Two water tanks stand back to back in a floor cleaner. Each is a folded shell, open on the side that faces the other tank. I need the flat wall that closes this side; two per machine, 240 a year.

Datum: the front lower corner, on top of the tank's floor. The shell is 669 mm long over its outer faces, and the edges of its 2 mm sheet butt against the wall's inner face. The underside of the tank's top is 744 mm up for the first 142 mm, then falls at 10.5° to 646 mm at the rear; its bend has a 5 mm inside radius. Three stiffening frames, each 3 mm thick, meet the wall with their lower faces at 181, 361 and 541 mm. The outer faces of the two walls are to be 6 mm apart.

One tank holds detergent solution. The other holds dirty water and may see 24 kPa of suction.

Suction governs. The frames divide the wall into bays, and the tallest, above the top frame, is 744 − 544 = 200 mm. Taken as a strip held at both edges, a 2 mm sheet there reaches 0.024 × 200² / (2 × 2²) = 120 MPa. Stainless 304 yields at about 210, so 2 mm is enough; without the frames it would be far too thin. The sheet bows in by about 0.75 mm. Water pushes it out by less than that, so the two walls don't touch.

304 also stands the detergent without a coating that could peel. The wall is cut flat by laser, TIG-welded and passivated.

It has five sides and follows the floor, the ends and the sloping top, with a 5 mm radius where the top is bent. It has no holes or folds, so the seam round it is a plain edge that can be welded from outside, before the tanks stand back to back.

The part in OpenSCAD (millimetres):

```openscad
// Tank wall. Y runs to the rear and Z up, from the machine's origin: the brief's datum is at Y 1256, Z 494. X = 0 is the middle of the sheet.

$fn = 96;

SKIN = 2;
GUARD = 4;
BEND_GUARD = 5;  // inside radius for this thickness
DECK = 490;
ROOF = 1252;
TANK_FRONT = 1256;
TANK_REAR = 1925;
TANK_TOP = 1238;
KINK_Y = 1346;
SLOPE = 10.5;
SEAL = 12;
HINGE_D = 12;
LID_Z = ROOF + HINGE_D;

function lid_z(y) = LID_Z - (y - KINK_Y) * tan(SLOPE);

TANK_DROP = (SEAL + GUARD) / cos(SLOPE);  // from the lid to the rim of the walls
TANK_KINK = KINK_Y + (LID_Z - TANK_DROP - TANK_TOP) / tan(SLOPE);

// arc that rounds the kink, from the sloping rim to the level one
KINK_STEPS = ceil($fn * SLOPE / 360);
KINK_ARC = [
    for (i = [KINK_STEPS:-1:0])
        let (a = SLOPE * i / KINK_STEPS)
        [
            TANK_KINK - BEND_GUARD * tan(SLOPE / 2) + BEND_GUARD * sin(a),
            TANK_TOP - BEND_GUARD + BEND_GUARD * cos(a)
        ]
];

TANK_SIDE = concat(
    [
        [TANK_FRONT, DECK + GUARD],
        [TANK_REAR, DECK + GUARD],
        [TANK_REAR, lid_z(TANK_REAR) - TANK_DROP]
    ],
    KINK_ARC,
    [[TANK_FRONT, TANK_TOP]]
);

module tank_wall() {
    rotate([90, 0, 90])
        linear_extrude(height = SKIN, center = true)
            polygon(TANK_SIDE);
}

tank_wall();
```
